- Turns the shaft of a table spice mill by hand. Datum: shaft axis and the crank's underside, z = 0.
- Shaft: M6 thread with two flats 4 mm apart. Nuts 10 mm across flats clamp the crank from both sides, tightened with 2 N m.
- Handle: spins on a 4.3 mm journal, 1.9 mm long between its shoulder and a 7 mm washer.
- Torque to deliver: 0.6 N m, with 20 N or less from the hand.
- No part may sweep beyond 50 mm from the axis.
- A small knob on the lid passes beneath, its top at z = -2, 9 to 14 mm from the axis.
- Someone will lean on the handle: 50 N straight down, no lasting bend.
- Dry kitchen, brass look, 100,000 a year.

Twenty newtons would need 30 mm of radius. At 40 mm the hand pushes with 15 N, and the rounded tip reaches 45.2 mm.

The crank stays flat, since the lid's knob already clears it by 2 mm. That makes it a single stamping, blanked and pierced in one die. At 1.5 mm thick it leaves the handle's 1.9 mm journal 0.4 mm of end play.

The lean decides the material. Beside the hub the arm is about 9.2 mm wide, and 50 N x 32.5 mm gives 470 MPa. Mild steel would stay bent, so it is spring steel strip. Hard steel can turn brittle from hydrogen in the plating bath, so it is baked afterwards.

The shaft hole is a double D, 6.15 mm with 4.15 mm across the flats; if the nuts slip, the flats drive. The 4.5 mm handle hole has 2.95 mm of metal round it at the tip, about two thicknesses, so that it pierces cleanly.

CAD program (FreeCAD, mm):

```python
"""Crank."""

from math import asin, cos, degrees, radians, sin

import FreeCAD as App
import Part
from FreeCAD import Vector

THREAD_D = 6
FLATS_AF = 4
FLATS_PLAY = 0.15
CRANK_R, CRANK_T, HUB_R, HUB_FLAT, TIP_R = 40, 1.5, 7.6, 6.9, 5.2
HUB_STEP = [(5, -HUB_FLAT), (6, -6.2), (6.5, -4.9)]
ARM_FRONT = [(7.5, -4.5), (12.5, -6.3), (18, -6.8), (24, -5.4), (31, -3), (35, -3.4)]
ARM_BACK = [(36, 4.5), (31, 4.8), (24, 3.1), (17.5, 1.4), (12, 2.4), (8, 4.6)]
KNOB_HOLE_D = 4.5


def arc_point(x, r, angle):
    """Point at an angle on a circle centred at (x, 0)."""
    return Vector(x + r * cos(radians(angle)), r * sin(radians(angle)), 0)


def arc_tangent(angle):
    """Counter-clockwise direction of a circle at an angle."""
    return Vector(-sin(radians(angle)), cos(radians(angle)), 0)


def spline(points, start_tangent, end_tangent):
    """Curve through points with given end directions."""
    curve = Part.BSplineCurve()
    curve.interpolate(
        Points=[Vector(*p) for p in points],
        InitialTangent=start_tangent,
        FinalTangent=end_tangent,
    )
    return curve


def crank_blank():
    tip_start, tip_end = -100, 95
    hub_start, hub_end = 72, 180 + degrees(asin(HUB_FLAT / HUB_R))

    # hub step and arm front run on smoothly as one curve
    front = spline([*HUB_STEP, ARM_FRONT[0]], Vector(1, 0, 0), Vector(1, -0.2, 0))
    front.join(
        spline(
            [*ARM_FRONT, arc_point(CRANK_R, TIP_R, tip_start)],
            Vector(1, -0.2, 0),
            arc_tangent(tip_start),
        )
    )
    tip = Part.Arc(
        arc_point(CRANK_R, TIP_R, tip_start),
        arc_point(CRANK_R, TIP_R, (tip_start + tip_end) / 2),
        arc_point(CRANK_R, TIP_R, tip_end),
    )
    back = spline(
        [
            arc_point(CRANK_R, TIP_R, tip_end),
            *ARM_BACK,
            arc_point(0, HUB_R, hub_start),
        ],
        arc_tangent(tip_end),
        arc_tangent(hub_start),
    )
    hub = Part.Arc(
        arc_point(0, HUB_R, hub_start),
        arc_point(0, HUB_R, (hub_start + hub_end) / 2),
        arc_point(0, HUB_R, hub_end),
    )
    flat = Part.LineSegment(arc_point(0, HUB_R, hub_end), Vector(*HUB_STEP[0]))

    outline = Part.Wire([c.toShape() for c in (flat, front, tip, back, hub)])
    blank = Part.Face(outline).extrude(Vector(0, 0, CRANK_T))
    knob_hole = Part.makeCylinder(KNOB_HOLE_D / 2, CRANK_T, Vector(CRANK_R, 0, 0))
    return blank.cut(knob_hole)


# double-D hole for the shaft's flats
# (turned so that the cylinder's seam falls outside the flats)
shaft = Part.makeCylinder((THREAD_D + FLATS_PLAY) / 2, CRANK_T)
shaft.rotate(Vector(0, 0, 0), Vector(0, 0, 1), 90)
shaft = shaft.common(
    Part.makeBox(
        2 * THREAD_D,
        FLATS_AF + FLATS_PLAY,
        CRANK_T,
        Vector(-THREAD_D, -(FLATS_AF + FLATS_PLAY) / 2, 0),
    )
)

crank = crank_blank().cut(shaft)

result = crank
Part.show(result)
```
